- The left fist of a toy robot, giving a thumbs-up, in another colour than the arm.
- It sits in a hand made of an upper and a lower shell. Datum: the hand's front face at the seam and the level seam between the shells, in mm. Above and below the seam the front leans back by 3 degrees; its upright corners are rounded.
- The slot for it is 17.3 high, centred 4.2 below the seam, and 4.6 wide at the seam. Its sides lean in by 1 degree, to 4.4 at its roof and 4.15 at its floor. It is open at the front and ends 12.5 behind it, where all but its lowest few millimetres open into the hollow forearm.
- The upper shell has an opening for the thumb, about 4.4 wide, from 5.3 to 10.7 behind the front. The hand's top is 5.9 above the seam; behind it the forearm's shell rises to about 11 at the opening's rear edge.
- The fist is laid into the lower shell before the upper one closes.
- Fingers curl toward the toy's middle.
- A child may pull it forward with 66.8 N.
- 200,000 a year.

The thumb can do the fastening. It rises through the opening in the upper shell, so once the shells close the fist cannot slide forward, and no screw or glue is needed. It is 5 mm long and 3.9 mm wide at its root: 66.8/(5 × 3.9) = 3.4 MPa in shear, little for ABS.

The four fingers are one slab 4 mm thick and 17 mm high, which leaves 0.15 mm above and below in the slot. At each side it leaves 0.3 mm at the seam but only 0.09 mm at the slab's lower edge, since the slot narrows. The slab runs straight to 1.5 mm inside the hand's front, bends through 82 degrees on a 10.5 mm radius and ends in short tips. At that edge the hand's leaning front and rounded corner leave only about 0.75 mm of the bend inside the slot. This shifts the inner face by 0.75²/(2 × 8.5) = 0.03 mm and brings the inner gap down to 0.05 mm at the mouth, which still clears. An even thickness avoids the sink marks that a solid fist would show.

Grooves 0.9 mm deep on the outer face divide the fingers, and the little finger is cut shorter. The thumb stands 7.7 mm above the hand at its front and about 2.5 mm above the forearm's shell at its rear, with rounded upper corners. Moulding it in its own colour saves painting.

The model, in CadQuery:

```python
"""Fist left, drawn in its place in the arm: z is up from the seam, and forward is -y, with the hand's front face at y = -45.5.
x runs outward from the toy's middle, with the slot's middle at x = 66.6."""

import math
import cadquery as cq

HAND_Z = -4.2
FINGER_X, FINGER_T, FINGER_H, FINGER_R, FINGER_S, FINGER_TURN = 66.6, 4, 4.2, 10.5, 44, 82
THUMB_S, THUMB_Z = (35, 40), 13.6


def polar(r, degrees, at=(0, 0)):
    return at[0] + r * math.cos(math.radians(degrees)), at[1] + r * math.sin(math.radians(degrees))


def finger_path():
    """The fingers' middle line from above: out of the hand, round the knuckles, and on to their tips."""
    centre = FINGER_X - FINGER_R, -FINGER_S
    knuckle = polar(FINGER_R, -FINGER_TURN, centre)
    return centre, knuckle, polar(4.6, -FINGER_TURN - 90, knuckle)


def make_fist_left():
    t, (centre, knuckle, tip) = FINGER_T / 2, finger_path()
    ridge = []
    for k, (low, high) in enumerate([(0.9, 0.6), (0.6, 0.6), (0.6, 0.6), (0.6, 0.9)]):
        z = FINGER_H * (k - 2)
        ridge += [(t - 0.9, z), (t, z + low), (t, z + FINGER_H - high)]
    ridge.append((t - 0.9, 2 * FINGER_H))
    section = [*ridge, (0, 2 * FINGER_H + 0.1), (-t, 2 * FINGER_H - 0.3), (-t, 0.3 - 2 * FINGER_H), (0, -2 * FINGER_H - 0.1)]

    root = cq.Workplane("XZ", origin=(FINGER_X, -FINGER_S, HAND_Z))
    palm = root.polyline(section).close().extrude(-(FINGER_S - THUMB_S[0] + 1.5))
    knuckles = root.polyline(section).close().revolve(FINGER_TURN, (-FINGER_R, 0), (-FINGER_R, -1))
    tip_plane = cq.Plane(
        origin=(*knuckle, HAND_Z),
        xDir=(*polar(1, -FINGER_TURN), 0),
        normal=(*polar(1, -FINGER_TURN - 90), 0),
    )
    tips = cq.Workplane(tip_plane).polyline(section).close().extrude(math.dist(knuckle, tip))

    # the little finger is shorter
    shortening = cq.Workplane(origin=(tip[0] - 2, -70, HAND_Z - 3 * FINGER_H)).box(4, 30, 2 * FINGER_H, centered=False)

    thumb = (
        cq.Workplane(origin=(FINGER_X - t + 0.05, -THUMB_S[1], 0))
        .box(FINGER_T - 0.1, THUMB_S[1] - THUMB_S[0], THUMB_Z, centered=False)
        .faces(">Z").edges(">Y").fillet(2.6)
        .faces(">Z").edges("<Y").fillet(1.2)
    )
    return palm.union(knuckles).union(tips).cut(shortening).union(thumb)


result = make_fist_left()
```
